This is the first reduction after the motor in a toy robot's greased gear module: one piece with two sets of teeth, turning on a fixed 2 mm steel pin. We need 120,000 a year.

Datum: z = 0 halfway between the two case bosses that hold the pin. Their faces are at z = ±8.2 mm.

- *Input:* an acetal worm, single start, module 0.5, pitch radius 2.5 mm and tip radius 3 mm. Its axis crosses at z = 0, 7.5 mm from the pin. It runs at up to 10,600 rpm. The reduction is 20:1.
- *Output:* an acetal gear with 27 teeth, module 0.5, profile shift -0.3, 10 mm from the pin, between z = 3.6 and 6.6. The reduction is 27:13.

The cluster carries 0.014 N m when the track's clutch slips. Keep mould marks off the running faces.

The ratios and centres call for 20 and 13 teeth, both module 0.5. The worm wheel is 2 mm wide with straight teeth, so the mould opens without unscrewing. The worm's lead angle is 5.7°, which shifts its thread by 0.2 mm across that width, and I thin the teeth by the same 0.2 mm.

The pinion's tip radius is 3.9 mm, so it passes the worm's tip, 4.5 mm from the pin. It runs from z = 1 to 7 and covers the mating gear fully. A profile shift of +0.3 avoids undercut at 13 teeth. Tooth load is 14 / 3.25 = 4.3 N.

PA6 suits fast sliding against acetal better than acetal on acetal. The bore has 0.08 mm of play on the pin. At the worm wheel's end, a small thrust ring runs on the boss; the injection gate sits 0.4 mm below it on the 7 mm hub, where its stub cannot rub.

CAD program (CadQuery, mm):

```python
"""First gear cluster."""

import math
import cadquery as cq

DRAFT = 1
GEAR_MODULE = 0.5
PINION_SHIFT = 0.3
WORM_WHEEL = 20
FIRST_PINION = 13
GEAR_ROOM = 8.2  # half the room between the bosses
GEAR_PIN = 2
GEAR_PLAY = 0.08
GEAR_HUB, THRUST_RING, GATE_STEP = 7, 3.4, 0.4  # a cluster is gated on its hub's end, outside the case's boss and a step below the ring that runs on it
SIDES = (-1, 1)


def polar(r, angle):
    return r * math.cos(math.radians(angle)), r * math.sin(math.radians(angle))


def disc(d, z0, z1):
    """A round boss from z0 to z1; it narrows on the way by its draft."""
    foot = cq.Plane(origin=(0, 0, z0), xDir=(1, 0, 0), normal=(0, 0, z1 - z0))
    return cq.Workplane(foot).circle(d / 2).extrude(abs(z1 - z0), taper=DRAFT)


def gear(teeth, module, z0, z1, shift=0, backlash=0.08):
    """An involute gear of 20 degrees, with a tooth on +x; each flank is one arc."""
    alpha, pitch_r = math.radians(20), teeth * module / 2
    base, root, tip = pitch_r * math.cos(alpha), pitch_r - (1.25 - shift) * module, pitch_r + (1 + shift) * module
    involute = lambda a: math.tan(a) - a
    thick = module * (math.pi / 2 + 2 * shift * math.tan(alpha)) - backlash
    half = lambda r: math.degrees(thick / 2 / pitch_r + involute(alpha) - involute(math.acos(min(base / r, 1))))
    radii = (root, (root + tip) / 2, tip)
    profile = cq.Workplane("XY", origin=(0, 0, z0))
    for k in range(teeth):
        at = 360 * k / teeth
        rise, fall = ([polar(r, at + side * half(r)) for r in radii] for side in SIDES)
        profile = profile.lineTo(*rise[0]) if k else profile.moveTo(*rise[0])
        profile = (
            profile.threePointArc(rise[1], rise[2])
            .lineTo(*fall[2])
            .threePointArc(fall[1], fall[0])
        )
    return profile.close().extrude(z1 - z0)


end = GEAR_ROOM - 0.2

cluster = (
    gear(WORM_WHEEL, GEAR_MODULE, -1, 1, backlash=0.2)
    .union(gear(FIRST_PINION, GEAR_MODULE, 1, 7, PINION_SHIFT))
    .union(disc(4.4, 7, end))
    .union(disc(GEAR_HUB, -1, -end + GATE_STEP))
    .union(disc(THRUST_RING, -end + GATE_STEP, -end))
    .faces(">Z")
    .workplane(origin=(0, 0, 0))
    .hole(GEAR_PIN + GEAR_PLAY)
)

result = cluster
```
